This part bolts a drive shaft's first cross joint to an engine pulley. Heights run from the pulley's face, "out" from the shaft's axis.

- Pulley: 35 mm spigot, 2 mm high; four M8 bolts on a 59.1 × 70.5 mm rectangle.
- Two opposite bearing cups, 25.026 to 25.035 mm across, lie on one axis 31.5 mm up, from 14.3 to 31.5 mm out. They must not turn in this part.
- A 28.5 mm snap ring on each cup pushes outward on a face 21.5 mm out.
- The cross, 56 mm over its tips, goes in before the cups.
- The next yoke's ears are 34 mm wide and reach 33 mm out (30.3 mm at the edges of their crowned faces) and 17 mm below the cups' axis, with 3 mm corners. They must swing 20°.
- Peak: 3.0 kN on each cup, 22.4 mm out.
- Everything turns inside a 120 mm circle.
- 10,000 a year.

Bolts, cups and swinging ears compete for room on a small flange. It is forged in C45 with the ears upright and 5° draft, then turned, drilled, milled and bored; 10,000 a year carries the dies.

The cups' axis runs parallel to the rectangle's 59.1 mm side. Turned a quarter, the 17 mm spot faces would cut into the ears' feet. The flange is 8 mm thick. Two 3.2 mm dimples let the next yoke swing about 22°; on a flat face it would touch at about 14°. They leave 2.8 mm of steel at the pilot's edge.

The 25 mm H6 bores grip the cups by 0.013 to 0.035 mm. Round a rigid cup, the tightest fit alone would stress the ear to about 0.035 / 25 × 210 GPa = 294 MPa, but the cup gives too. Taken as a 34 mm ring, the ear bears 294 × 3.35 / (3.35 + 3.56) = 143 MPa round the cup's 18.7 mm race, and at most 294 × 3.35 / (3.35 + 1) = 226 MPa round its solid floor. There the cup also presses on the bore with 226 / 3.35 = 67 MPa, and the two together count as √(226² + 226 × 67 + 67²) = 266 MPa (von Mises). Normalised C45 yields at about 305 MPa, so only an eighth is left at the floor, a thin margin, and the peak load draws on it too. The ears' tips are bevelled inside so that the cross can tilt past.

The model, in CadQuery:

```python
"""Flange yoke. The origin is on the cups' axis, midway between the cups; the pulley's face is at z = -31.5."""

import math
import cadquery as cq

DRAFT = 5
BLEND_R = 3
STOCK = 1.5
CUP_D = 25
EAR_R = 17
EAR_OUT = 33
EAR_EDGE = 3
CROWN = 2.7
EAR_IN, SEAT_DEEP, SEAT_R = 21.5, 17, 2  # milled seats of the snap rings
SEAT_TOP = 14.5  # above this an ear's tip is bevelled inside, for the cross to tilt past
BORE_TO, BORE_LEAD = 31, 30  # from here outward a cone of so many degrees a side leads the cup in
JOINT_Z, FLANGE_T, FLANGE_D, LOBE_ANGLE, WAIST, WAIST_L, WAIST_R = 31.5, 8, 107, 16, 37, 28, 30
BOLT_CIRCLE, BOLT_ANGLE, BOLT_D, SPOT_D, SPOT_DEEP = 92, 50, 9, 17, 1  # for M8 bolts
EAR_SLOPE, EAR_T = 12, 14  # the flanks' lean; thickness at the bore, as forged
DIMPLE_R, DIMPLE_AT, DIMPLE_DEEP = 18, 22, 3.2  # room for the swinging ears
PILOT_D, PILOT_DEEP, PILOT_EDGE = 35, 2.5, 0.5  # H7, takes the pulley's spigot
SLOPE = math.tan(math.radians(DRAFT))


def polar(r, angle):
    return r * math.cos(math.radians(angle)), r * math.sin(math.radians(angle))


BOLT_X, BOLT_Y = polar(BOLT_CIRCLE / 2, BOLT_ANGLE)


def ear_cuts():
    """Seats for the snap rings, and both cup bores in line with their lead-ins."""
    r, flare = CUP_D / 2, STOCK + CROWN
    mouth = [(BORE_TO, r), (BORE_TO + flare, r + flare * math.tan(math.radians(BORE_LEAD))), (BORE_TO + flare, 0)]
    bores = (
        cq.Workplane("XZ")
        .polyline(mouth + [(-x, z) for x, z in mouth[::-1]])
        .close()
        .revolve(360, (0, 0, 0), (1, 0, 0))
    )
    side = [(EAR_IN, -SEAT_DEEP), (EAR_IN, SEAT_TOP), (EAR_IN + EAR_R, SEAT_TOP + EAR_R)]
    return (
        cq.Workplane("XZ")
        .polyline(side + [(-x, z) for x, z in side[::-1]])
        .close()
        .extrude(EAR_OUT, both=True)
        .edges("|Y")
        .edges("<Z")
        .fillet(SEAT_R)
        .union(bores)
    )


def flange_forging():
    """Forged with the ears upright; the dies part at the flange's face."""
    face = cq.Workplane("XY", origin=(0, 0, -JOINT_Z))
    lobe = [polar(FLANGE_D / 2 + 2 * STOCK, BOLT_ANGLE + a) for a in (-LOBE_ANGLE / 2, LOBE_ANGLE / 2)]
    quarter = [(WAIST, WAIST_L / 2), *lobe, (WAIST_L / 2, WAIST)]
    half = quarter + [(-x, y) for x, y in quarter[::-1]]
    star = (
        cq.Sketch()
        .polygon([*half, *((-x, -y) for x, y in half), half[0]])
        .vertices()
        .filter(lambda v: v.Center().Length < BOLT_CIRCLE / 2)
        .fillet(WAIST_R)
        .reset()
        .vertices()
        .filter(lambda v: v.Center().Length > FLANGE_D / 2)
        .fillet(BLEND_R)
        .reset()
    )

    y, z = polar(EAR_R, EAR_SLOPE)
    foot = y + (z + JOINT_Z) * math.tan(math.radians(EAR_SLOPE))
    sections = (
        cq.Sketch()
        .push([(side * (EAR_OUT - EAR_T / 2), 0) for side in (1, -1)])
        .trapezoid(EAR_T + 2 * JOINT_Z * SLOPE, 2 * JOINT_Z, 90 - DRAFT)
    )
    ears = (
        cq.Workplane("YZ")
        .moveTo(foot, -JOINT_Z)
        .lineTo(y, z)
        .threePointArc((0, EAR_R), (-y, z))
        .lineTo(-foot, -JOINT_Z)
        .close()
        .extrude(FLANGE_D, both=True)
        .intersect(cq.Workplane("XZ").placeSketch(sections).extrude(FLANGE_D, both=True))
        .edges("not(|X or <Z)")
        .fillet(EAR_EDGE)
    )

    top = FLANGE_T - JOINT_Z
    ear_feet = cq.selectors.BoxSelector(
        (-FLANGE_D / 2, -FLANGE_D / 2, top - 1), (FLANGE_D / 2, FLANGE_D / 2, top + 1), boundingbox=True
    )
    dimples = (
        cq.Workplane("XY", origin=(0, 0, top + DIMPLE_R - DIMPLE_DEEP))
        .pushPoints([(0, DIMPLE_AT), (0, -DIMPLE_AT)])
        .sphere(DIMPLE_R)
    )
    return (
        ears.union(face.circle(FLANGE_D).extrude(FLANGE_T))
        .edges(ear_feet)
        .fillet(BLEND_R)
        .intersect(face.placeSketch(star).extrude(JOINT_Z + 2 * EAR_R, taper=DRAFT))
        .union(face.placeSketch(star).extrude(-STOCK, taper=DRAFT))
        .cut(dimples)
    )


joint = cq.Workplane("XY", origin=(0, 0, -JOINT_Z))
yoke = (
    flange_forging()
    .intersect(joint.circle(FLANGE_D / 2).extrude(FLANGE_D))
    .cut(joint.circle(PILOT_D / 2).extrude(PILOT_DEEP))
    .faces("<Z")
    .edges(cq.selectors.NearestToPointSelector((0, 0, -JOINT_Z)))
    .chamfer(PILOT_EDGE)
    .copyWorkplane(cq.Workplane("XY", origin=(0, 0, FLANGE_T - JOINT_Z)))
    .rarray(2 * BOLT_X, 2 * BOLT_Y, 2, 2)
    .cboreHole(BOLT_D, SPOT_D, SPOT_DEEP)
    .cut(ear_cuts())
)

result = yoke
```
